Inside the rear cover of a 48 V motor, four sleeved lead joints hang 1.35 mm over a bare aluminium floor, and two plastic posts end 1 mm above it; a second barrier must lie on that floor and stay there, at about 85 °C. The floor is a ring between a round hub of 18.45 mm radius and an octagonal wall, 25.9 mm from the axis to its flats, with a 1 mm fillet at both edges, and the joints run 20.6 and 23.4 mm from the axis. 50,000 motors a year need one each.

A flat barrier in a 1 mm gap has to be thin. I take self-adhesive PET film, 0.25 mm thick: it insulates far beyond 48 V, stays put without a fastener and leaves 0.75 mm over to the posts.

The outline is cut on a steel-rule die, which is cheap to make and quick enough here. It follows the floor: an octagon 24.4 mm from the axis to its flats, with a 39.4 mm hole. Both edges stop short of the fillets, by about 0.5 mm outside and 0.3 mm at the hub, so the film lies flat and doesn't lift. It still covers the middle lines of all four joints, where they come closest to the floor. It doesn't guard the sides: the inner joints pass the hub at 0.9 mm and the outer ones pass the wall at 1.25 mm, with only their sleeves and air between. The corners are rounded to 2 mm.

CAD program (build123d, mm):

```python
"""Insulating ring."""

from build123d import *

POLES = 8
POLE_ANGLE = 360 / POLES
CAST_R = 1
FILM_AT, FILM_BORE_D, FILM_T = 24.4, 39.4, 0.25


def octagon(reach, radius):
    """An octagon with a flat behind each pole, reach from the axis."""
    with BuildSketch() as outline:
        RegularPolygon(reach, POLES, major_radius=False, rotation=POLE_ANGLE / 2)
        fillet(outline.vertices(), radius)
    return outline.sketch


with BuildPart() as film:
    with BuildSketch():
        add(octagon(FILM_AT, 2 * CAST_R))
        Circle(FILM_BORE_D / 2, mode=Mode.SUBTRACT)
    extrude(amount=FILM_T)

result = film.part
```
